The last gear of an RC servo turns the horn 90° each way. Millimetres; z from the lower bearing's top face.

- Bearings 6 × 10 × 2.5: below z 0 and above z 8.7.
- Driving pinion: 12 teeth, module 0.4, 25°, shift +0.4, at 10.2; teeth z 2.5–6.7.
- On the pinion's axis, wheels of 13.56 diameter pass at z 0.2–1.1 and 6.7–8.5.
- Ratio 3.25.
- Fixed stop faces at z 0–2.3, usable from radius 5.3 to 7, each 1.5 beyond the radial line at ±95° from the side away from the pinion.
- Sensor blade from below: sprung, 1.68 thick, 3 wide, tip at z −0.5; at mid-travel its width lies in line with the pinion's axis.
- O-ring on the shaft at z 11.2–11.85; case ends at z 12.4.
- Horn: standard 25-tooth spline, 5.9, M3 screw.
- Load: 2.94 N m, with 147 N sideways at z 14.5.
- Greased inside; dust and splashes at the horn.
- 1,500 a year.

Shaft, wheel, stop and spline are one piece of 16MnCr5, because any joint between them would have to carry the full 2.94 N m in very little room. It is turned, milled, hobbed and case-hardened at the wheel. Both journals are then ground in one holding. A few microns of nickel keep splashes from rusting the horn end. Both the ground and the hobbed sizes allow for them, as 3 microns on each flank would take 6 of the 8 taken off each tooth for backlash.

The ratio gives 39 teeth, with −0.4 shift to suit the pinion. The face is 4 mm: 377 N at the 7.8 mm pitch radius is about 94 N per mm.

The hub is 6.6 mm, which clears the passing wheels by 0.12 mm and still leaves a shoulder for the bearings. The shaft floats 0.1 mm between them.

A lug 3 mm wide and 2.2 mm high under the wheel meets the stop faces flat. It stays tough rather than hard, since it takes knocks.

The weakest section in torsion is the spline, 5.3 mm at the root round the M3 thread: about 112 MPa.

The sensor's slot is 1.6 mm wide, so the sprung blade has no play, and its mouth is chamfered to find the blade.

CAD program (build123d, mm):

```python
"""Output gear. Its z 0 is the wheel's lower face, at the brief's z 2.5; the lug points to +X, away from the pinion.

The constants ending in _Z and _TOP are heights from the case's underside, at the brief's z -13.
"""

import math
from collections import namedtuple
from build123d import *

LENGTH = 40.8
LEAD_IN = 0.3
EDGE_BREAK = 0.2
BACKLASH = 0.008
Gear = namedtuple("Gear", "module teeth shift addendum backlash", defaults=[BACKLASH])
OUTPUT_WHEEL = Gear(0.4, 39, -0.4, 0.95)
SPLINE_TEETH, SPLINE_D, SPLINE_ROOT_D, SPLINE_LAND = 25, 5.9, 5.3, 0.1  # standard 25-tooth servo spline
PRESSURE_ANGLE, GEAR_ROOM = 25, 0.2


def tip_d(gear):
    return gear.module * (gear.teeth + 2 * gear.addendum + 2 * gear.shift)


def root_d(gear):
    return gear.module * (gear.teeth - 2.5 + 2 * gear.shift)


Stub = namedtuple("Stub", "d pilot length")
FIRST_STUB = Stub(3.6, 3, 0.9)
THIRD_STUB = Stub(5.1, 4.4, 1.8)
END_FLOAT, FIRST_Z, SECOND_FACE, WHEEL_FACE = 0.1, 13.2, 1, 4
SECOND_Z = FIRST_Z + FIRST_STUB.length + GEAR_ROOM
WHEEL_Z = SECOND_Z + SECOND_FACE + GEAR_ROOM
THIRD_WHEEL_Z = WHEEL_Z + WHEEL_FACE + GEAR_ROOM
STACK_TOP = THIRD_WHEEL_Z + THIRD_STUB.length
BEARING_BORE = 6
BEARING_W = 2.5
LOW_BEARING_Z, HIGH_BEARING_Z = FIRST_Z - GEAR_ROOM - BEARING_W, STACK_TOP + GEAR_ROOM
JOURNAL_D = BEARING_BORE - 0.01
JOURNAL_TOP = 25.2
SHOULDER_D = 6.6
UNDERCUT_D, UNDERCUT_R = 6, 0.5
SPLINE_Z, SPLINE_RUN_OUT, SPLINE_TOP, SPLINE_TIP_D, SPLINE_TIP_H = 25.6, 0.3, 29.5, 4.8, 0.9
HORN_THREAD, HORN_THREAD_DEPTH, HORN_DRILL_DEPTH, HORN_SINK_D = 3, 5.5, 6.5, 3.7  # M3 horn screw
KEY_L, KEY_W, KEY_DEPTH = 4.2, 1.6, 2.2  # slot for the sensor's blade
LUG_R = 6.9
LUG_W = 3
LUG_H = 2.2
LUG_BLEND_R = 1.6
PITCH = {1.6: 0.35, 3: 0.5}  # metric coarse threads
BASE = (Align.CENTER, Align.CENTER, Align.MIN)
HANG = (Align.CENTER, Align.CENTER, Align.MAX)


def polar(r, degrees, x=0):
    return x + r * math.cos(math.radians(degrees)), r * math.sin(math.radians(degrees))


def level(z):
    return Plane.XY.offset(z)


def corner(sketch, x, y):
    return sketch.vertices().sort_by_distance((x, y, 0))[0]


def band(x0, x1, width):
    with BuildSketch() as plan:
        with Locations(((x0 + x1) / 2, 0)):
            Rectangle(x1 - x0, width)
    return plan.sketch


def lug_plan():
    """The stop lug on the output gear's hub."""
    with BuildSketch() as plan:
        add(band(0, LENGTH, LUG_W))
        Circle(LUG_R, mode=Mode.INTERSECT)
        Circle(SHOULDER_D / 2)
        fillet([corner(plan, SHOULDER_D / 2, side * LUG_W / 2) for side in (-1, 1)], LUG_BLEND_R)
    return plan.sketch


def flank(gear, radii, backlash):
    """Points of an involute flank, as radius and half the tooth's angle there."""
    angle = math.radians(PRESSURE_ANGLE)
    pitch_r = gear.module * gear.teeth / 2
    base_r = pitch_r * math.cos(angle)
    half = (gear.module * (math.pi / 2 + 2 * gear.shift * math.tan(angle)) - backlash) / 2 / pitch_r + math.tan(angle) - angle
    rolls = [math.acos(min(base_r / r, 1)) for r in radii]
    return [(r, math.degrees(half - math.tan(a) + a)) for r, a in zip(radii, rolls)]


def teeth_plan(gear):
    """A spur gear with one tooth on +X."""
    root, tip, step = root_d(gear) / 2, tip_d(gear) / 2, 360 / gear.teeth
    start = max(root, gear.module * gear.teeth / 2 * math.cos(math.radians(PRESSURE_ANGLE)))
    side = flank(gear, [start, (start + tip) / 2, tip], gear.backlash)
    foot = side[0][1]
    with BuildLine() as tooth:
        for way in (-1, 1):
            ThreePointArc([polar(r, way * a) for r, a in side])
            if start > root:
                Line(polar(root, way * foot), polar(start, way * foot))
        ThreePointArc(polar(tip, -side[-1][1]), polar(tip, 0), polar(tip, side[-1][1]))
        ThreePointArc(polar(root, foot), polar(root, step / 2), polar(root, step - foot))
    with BuildSketch() as plan:
        make_face([edge.rotate(Axis.Z, k * step) for k in range(gear.teeth) for edge in tooth.edges()])
    return plan.sketch


def lead_in(x, y, d, z, way, size=LEAD_IN):
    """Chamfers the mouth of a hole that opens at z, upward (1) or downward (-1)."""
    with Locations(Location((x, y, z), (90 - 90 * way, 0, 0))):
        Cone(d / 2, d / 2 + size, size, align=HANG, mode=Mode.SUBTRACT)


def tapped(x, y, d, z, way, thread_depth, drill_depth):
    """A blind tapped hole that opens at z, upward (1) or downward (-1)."""
    core = d - PITCH[d]
    with Locations(Location((x, y, z), (90 - 90 * way, 0, 0))):
        Cylinder(d / 2, thread_depth, align=HANG, mode=Mode.SUBTRACT)
        Cylinder(core / 2, drill_depth, align=HANG, mode=Mode.SUBTRACT)
        with Locations((0, 0, -drill_depth)):
            Cone(0, core / 2, 0.3 * core, align=HANG, mode=Mode.SUBTRACT)


def turned(profile, mode=Mode.ADD):
    """Revolves a half section, given as radius and height."""
    with BuildSketch(Plane.XZ) as section:
        Polygon(*profile, align=None)
    revolve(section.sketch, Axis.Z, mode=mode)


def rim_edges(part, z, inner=False):
    face = part.faces().filter_by(Plane.XY).filter_by(lambda f: abs(f.center().Z - z) < 1e-4).sort_by(SortBy.AREA)[-1]
    return max(face.inner_wires(), key=lambda w: w.length).edges() if inner else face.outer_wire().edges()


def output_profile():
    """Half section of the output gear's blank, from the lower journal to the spline's tip."""
    journal, shoulder, wheel, spline = JOURNAL_D / 2, SHOULDER_D / 2, tip_d(OUTPUT_WHEEL) / 2, SPLINE_D / 2
    low, high, end = LOW_BEARING_Z + BEARING_W, HIGH_BEARING_Z - END_FLOAT, LOW_BEARING_Z + END_FLOAT
    points = [(journal - LEAD_IN, end), (journal, end + LEAD_IN), (journal, low), (shoulder, low), (shoulder, WHEEL_Z - LUG_H),
              (LUG_R, WHEEL_Z - LUG_H), (LUG_R, WHEEL_Z), (wheel, WHEEL_Z), (wheel, WHEEL_Z + WHEEL_FACE),
              (shoulder, WHEEL_Z + WHEEL_FACE), (shoulder, high), (journal, high), (journal, JOURNAL_TOP), (spline, JOURNAL_TOP + EDGE_BREAK),
              (spline, SPLINE_TOP - SPLINE_TIP_H), (SPLINE_TIP_D / 2, SPLINE_TOP)]
    return [(r, z - WHEEL_Z) for r, z in points]


def spline_outline():
    step, land = 360 / SPLINE_TEETH, math.degrees(SPLINE_LAND / SPLINE_D)
    tooth = [(SPLINE_D, -land), (SPLINE_D, land), (SPLINE_ROOT_D, step / 2 - land), (SPLINE_ROOT_D, step / 2 + land)]
    return [polar(d / 2, k * step + a) for k in range(SPLINE_TEETH) for d, a in tooth]


profile = output_profile()
end, top, spline_foot = profile[0][1], profile[-1][1], SPLINE_Z - WHEEL_Z
with BuildPart() as gear:
    turned([(0, end), *profile, (0, top)])
    with BuildSketch():
        Circle(tip_d(OUTPUT_WHEEL))
        add(teeth_plan(OUTPUT_WHEEL), mode=Mode.SUBTRACT)
    extrude(amount=WHEEL_FACE, mode=Mode.SUBTRACT)
    with BuildSketch():
        Circle(tip_d(OUTPUT_WHEEL))
        add(lug_plan(), mode=Mode.SUBTRACT)
    extrude(amount=-LUG_H, mode=Mode.SUBTRACT)
    with Locations((0, 0, WHEEL_FACE + UNDERCUT_R)):
        Torus(UNDERCUT_D / 2 + UNDERCUT_R, UNDERCUT_R, mode=Mode.SUBTRACT)

    # Spline, whose flutes run out into the plain shaft just above the case
    with BuildSketch(level(spline_foot)):
        Circle(SPLINE_D)
        Polygon(*spline_outline(), align=None, mode=Mode.SUBTRACT)
    extrude(amount=SPLINE_TOP - SPLINE_Z, mode=Mode.SUBTRACT)
    with Locations((0, 0, spline_foot)):
        Cone((SPLINE_D - SPLINE_LAND) / 2, (SPLINE_ROOT_D - SPLINE_LAND) / 2, SPLINE_RUN_OUT, align=BASE)
    tapped(0, 0, HORN_THREAD, top, 1, HORN_THREAD_DEPTH, HORN_DRILL_DEPTH)
    lead_in(0, 0, HORN_THREAD, top, 1, (HORN_SINK_D - HORN_THREAD) / 2)

    # Slot for the sensor's blade, with its lead-in
    with BuildSketch(level(end)):
        SlotOverall(KEY_L, KEY_W)
    extrude(amount=KEY_DEPTH, mode=Mode.SUBTRACT)
    chamfer(rim_edges(gear, end, inner=True), LEAD_IN)

result = gear.part
```
